Design the piece that joins a robot's wrist servo to the joint that twists its hand. Sizes count from the wrist axis and the servo's middle plane. The drive arrives through a torque-limiting ring, 20 x 22 x 5 mm, on the axis from 20 to 25 mm to one side; it slips at 3 N m. On the other side, 20 mm out, a separate cheek is held by two M2.5 screws 15 mm apart, 39 mm beyond the axis. The twist joint has a 42 mm flange, a 30 mm cup and four M2.5 screws on a 36 mm circle; cup and board reach 18 mm back from its flange toward the wrist, where the forearm's cover round the servo reaches 20 mm from the axis and wires, in a bundle up to 2.4 mm thick, need room. A 4 mm pin, 15 mm beyond the axis, ends the bend, and a cover takes one M2.5 screw from the drive side. Forty a year.

The piece is an L: a cheek on the driven side, and a foot across the arm for the twist joint. It is milled from 7075, as the eye and the screw edges are thin.

The cheek is 5 mm thick, the width of the ring. Its eye is 26 mm across round a 22 mm bore, which leaves a 2 mm wall. Below the eye the cheek is 20 mm wide. At the pin's hole, 3 N m bends it with 3000/330 = 9 MPa. If the servo drives into the stop, the pin carries 3/0.015 = 200 N.

The foot's face lies 42 mm from the axis. Less 18 mm for cup and board and 20 mm for the forearm's cover, that leaves 4 mm for the wires, whose bundle takes 2.4 mm. The foot is 6 mm thick and follows the flange's 42 mm round, run out in straight flanks to the cheek. The outline's inside corners have a 5.5 mm radius for the end mill.

The model, in build123d:

```python
"""Cuff link. The wrist's axis is z, and the foot lies toward -y; the idler is screwed to its far end. The eye takes the clutch, and the pin below it ends the bend."""

import math
from collections import namedtuple
from types import SimpleNamespace
from build123d import *

TONGUE = 19.2
PITCH = {2: 0.4, 2.5: 0.45, 3: 0.5, 4: 0.7, 5: 0.8, 8: 1, 16: 1}
CLEAR = {2: 2.4, 2.5: 2.9, 3: 3.4, 4: 4.5, 5: 5.5}
BEARINGS = {"MR128": (8, 12, 3.5), "6803": (17, 26, 5), "6001": (12, 28, 8), "CRBT205": (20, 31, 5), "CRBT305": (30, 41, 5)}
LEAD_IN = 0.4
PIN_D = 4
CORNER_R = 6.5
Gear = namedtuple("Gear", "size d cup_d length width pcd m boss_d boss_t boss_pcd boss_m")
Motor = namedtuple("Motor", "d length bore rotor_d rotor_bore rotor_l")
GEAR_8 = Gear(8, 30, 20.8, 12.5, 4.5, 25.5, 2, 12.3, 2.7, 9.2, 2)
MOTOR_25 = Motor(25, 10.8, 15.6, 14.8, 11.6, 6.3)
ROTOR_BEARING = "MR128"
CAP_SUNK = 0.5
JOINT_BOARD_GAP = 2


def joint_sizes(name, gear, motor, roller, d, pcd, m, cup_d, cap_t, hub_l, flange_t, out_pcd, pilot, rated, peak):
    """With the heights of a joint's faces, which count from its output's face. It is screwed on by its flange, and its motor's cup is the pilot."""
    j = SimpleNamespace(**locals())
    j.race = -CAP_SUNK - cap_t
    j.shoulder = j.race - BEARINGS[roller][2]
    j.boss = 1 - hub_l
    j.spline = j.boss - gear.length
    j.plate = j.spline - gear.width
    j.split = j.plate - 1
    j.mount = j.split - flange_t
    j.stator = j.plate - 2 * gear.m - 0.7
    j.floor = j.stator - motor.length
    j.back = j.floor - BEARINGS[ROTOR_BEARING][2]
    j.board = j.back - JOINT_BOARD_GAP
    j.lead = (0, -motor.bore / 2 - 1.5)
    return j


MID = joint_sizes("Middle", GEAR_8, MOTOR_25, "CRBT205", d=42, pcd=36, m=2.5, cup_d=30, cap_t=2.5, hub_l=9, flange_t=5, out_pcd=15, pilot=8, rated=2.4, peak=4.8)
HORN_D = 20
CHEEK_W = 20
SPAN = TONGUE + 0.8
CUFF_REACH = 42
CUFF_FOOT = 6
CUFF_T = 5
IDLER_SCREWS = 15
BEND_PIN_R = 15
CLUTCH_BORE, CLUTCH_EYE_D = HORN_D + 2, 26  # a tolerance ring slips at 3 N m, so that a push or slap on tablet or hand doesn't reach the servo's gears
CUT = Mode.SUBTRACT
X, Y, Z = Vector(1, 0, 0), Vector(0, 1, 0), Vector(0, 0, 1)
FAR = 900


def slab(x=(-FAR, FAR), y=(-FAR, FAR), z=(-FAR, FAR)):
    """All that lies within the given spans."""
    spans = [sorted(s) for s in (x, y, z)]
    return Solid.make_box(*(b - a for a, b in spans), Plane([a for a, _ in spans]))


def spun(face, axis=Axis.Z, start=90):
    """A face turned all round; start puts the surface's own seam out of the way."""
    return Solid.revolve(face, 360, axis).rotate(axis, start)


def turned(points):
    """A body about z from its (radius, z) corners."""
    return spun(Face(Wire.make_polygon([(r, 0, z) for r, z in points])))


def circle_of(d, count=4, first=45):
    return [(d / 2 * math.cos(a), d / 2 * math.sin(a)) for a in (math.radians(first + 360 * k / count) for k in range(count))]


def facing(at, way, x=None):
    """The place whose z points that way."""
    way = Vector(way)
    return Plane(Vector(at), x_dir=x or (X if abs(way.X) < 0.5 else Y), z_dir=way).location


def spots(place, points):
    return [place * Pos(*p) for p in points]


def holes(places, d, depth, sink=0, recess=None):
    """Holes down from each place, with a countersink of that diameter or a (diameter, depth) recess."""
    r = d / 2
    mouth = [(sink / 2, 0), (r, r - sink / 2)] if sink else [(recess[0] / 2, 0), (recess[0] / 2, -recess[1]), (r, -recess[1])] if recess else [(r, 0)]
    add([place * turned([(0, 0), *mouth, (r, -depth), (0, -depth)]) for place in places], mode=CUT)


def tapped(places, m, depth):
    """Blind tapped holes: the thread, and the tap drill three pitches deeper."""
    core, low = (m - PITCH[m]) / 2, depth + 3 * PITCH[m]
    add([place * turned([(0, 0), (m / 2, 0), (m / 2, -depth), (core, -depth), (core, -low), (0, -low - core * math.tan(math.radians(20)))]) for place in places], mode=CUT)


def mount_holes(face, j, depth):
    """For a joint's flange that lies against this face."""
    holes([face], j.cup_d, depth, sink=j.cup_d + 2 * LEAD_IN)
    holes(spots(face, circle_of(j.pcd)), CLEAR[j.m], depth)


def blend(outline, radius=CORNER_R):
    """Rounds a sketch's inside corners, as the end mill leaves them."""
    face = outline.sketch_local.face()
    fillet([v for v in outline.vertices() if sum(face.is_inside(Vector(v) + Vector(p)) for p in circle_of(0.4, 24, 1)) > 12], radius)


def foot_outline(y, width, low, high):
    """A link's foot: the round of the joint that it carries, run out to the faces of its cheeks."""
    with BuildSketch(Plane.XZ.offset(-y)) as foot:
        Circle(MID.d / 2)
        for s, end in ((1, high), (-1, low)):
            if s * end > MID.d / 2:
                corner = Vector(width / 2, end)
                touch = corner.normalized().rotate(Axis.Z, -s * math.degrees(math.acos(MID.d / 2 / corner.length))) * (MID.d / 2)
                Polygon(*[(0, 0), (touch.X, touch.Y), (corner.X, end), (-corner.X, end), (-touch.X, touch.Y)][::s], align=None)
    return foot.sketch.face()


CUFF_FOOT_Y = CUFF_FOOT / 2 - CUFF_REACH
IDLER_HOLES = [(s * IDLER_SCREWS / 2, CUFF_FOOT_Y) for s in (1, -1)]

outer = SPAN + CUFF_T
with BuildPart() as link:
    with BuildSketch(Plane.XY.offset(SPAN)) as outline:
        Circle(CLUTCH_EYE_D / 2)
        with Locations((0, -CUFF_REACH / 2)):
            Rectangle(CHEEK_W, CUFF_REACH)
        with Locations((0, CUFF_FOOT_Y)):
            Rectangle(MID.d, CUFF_FOOT)
        blend(outline, 5.5)
    extrude(amount=CUFF_T)
    add(slab((-MID.d / 2, MID.d / 2), (-CUFF_REACH, CUFF_FOOT - CUFF_REACH), (-SPAN, SPAN)))
    add(slab(y=(-FAR, CUFF_FOOT + CORNER_R - CUFF_REACH)) - Solid.extrude(foot_outline(-CUFF_REACH, CHEEK_W, -outer, outer), Y * CUFF_REACH), mode=CUT)
    holes([facing(Z * SPAN, -Z)], CLUTCH_BORE, CUFF_T, sink=CLUTCH_BORE + 2 * LEAD_IN)
    holes([Pos(0, -BEND_PIN_R, outer)], PIN_D, CUFF_T)
    mount_holes(facing(Y * -CUFF_REACH, -Y), MID, CUFF_FOOT)
    holes([facing((x, y, -SPAN), -Z) for x, y in IDLER_HOLES], 2.5, 10)
    tapped([Pos(0, CUFF_FOOT_Y, outer)], 2.5, 6)

result = link.part
```
